The underside of a robot arm's base is open for wiring, and this part closes it before the base is bolted to a flat riser. Measured from the mounting face, the base has a recess 105 mm across and 4.5 mm deep. Its floor has an 85 mm opening in the middle and four M2.5 threads, 5.5 mm deep, on a 94 mm circle at 90° pitch. Nothing may stand out past the mounting face. The part carries no load beyond handling, but has to keep chips and fingers off the wires in a shop with coolant mist; 3,000 are needed a year.

Depth is the only tight limit. An M2.5 cap screw has a head 2.5 mm high, which leaves 2 mm of the 4.5 mm recess for the plate. I take 1.5 mm sheet, so the heads stay 0.5 mm below the mounting face. A 6 mm screw then enters its thread by 4.5 mm.

The disc is 104 mm across, with 0.5 mm of play all round in the recess, and rests on a land more than 9 mm wide round the opening. Four 2.9 mm holes leave 3.5 mm to the rim.

5052-H32 aluminium resists coolant without a coating. The part is flat, so laser cutting makes it complete with its holes and needs no tool. Tumbling takes off the sharp edges.

The model, in CadQuery:

```python
"""Base cover. z = 0 is its outer face, 3 mm inside the base's mounting face, and +z points into the base."""

import cadquery as cq

COVER_D, COVER_T, COVER_PCD = 104, 1.5, 94
CLEARANCE = {2.5: 2.9, 3: 3.4, 4: 4.5, 5: 5.5, 6: 6.6}

cover = (
    cq.Workplane("XY")
    .circle(COVER_D / 2)
    .extrude(COVER_T)
    .faces(">Z")
    .workplane(origin=(0, 0, COVER_T))
    .polarArray(COVER_PCD / 2, 45, 360, 4)
    .hole(CLEARANCE[2.5])
)

result = cover
```
